Inside a power diode, a soft copper strap brings 85 A to a silicon chip, and this part goes between them so that the copper's expansion doesn't work on the silicon as the joint cycles from -40 to 150 °C. With the chip's top face as datum, that face is 7.96 mm across and falls away outside in a 30° bevel, which must stay free of metal and solder; liquid silicone is poured round the stack to a level 0.6 mm above the face and must not reach the strap, whose flat foot is 6 mm wide and reaches 3.5 mm from the axis at its corners. The yearly need is 300,000.

Silicon grows about 3 ppm/K and copper 17. Molybdenum, at about 5, stays close to the silicon and still conducts well, so it takes the mismatch on its upper face, away from the chip.

The diameter is 7 mm. That keeps the edge 0.48 mm inside the start of the bevel all round, room for a little solder to creep out, and it just carries the corners of the strap's foot. The section is 38 mm², so 85 A is only 2.2 A/mm².

At 0.8 mm thick, it lifts the strap 0.2 mm clear of the silicone. A plain round with no features can be blanked from strip and ground flat, which suits a hard, brittle metal and gives an even solder layer. It is nickel-plated so that the solder wets it.

The model, in FreeCAD:

```python
"""Upper disc."""

import FreeCAD as App
import Part
from FreeCAD import Vector

UPPER_D, UPPER_T = 7, 0.8  # its edge and its solder stay clear of the die's bevel

disc = Part.makeCylinder(UPPER_D / 2, UPPER_T)

result = disc
Part.show(result)
```
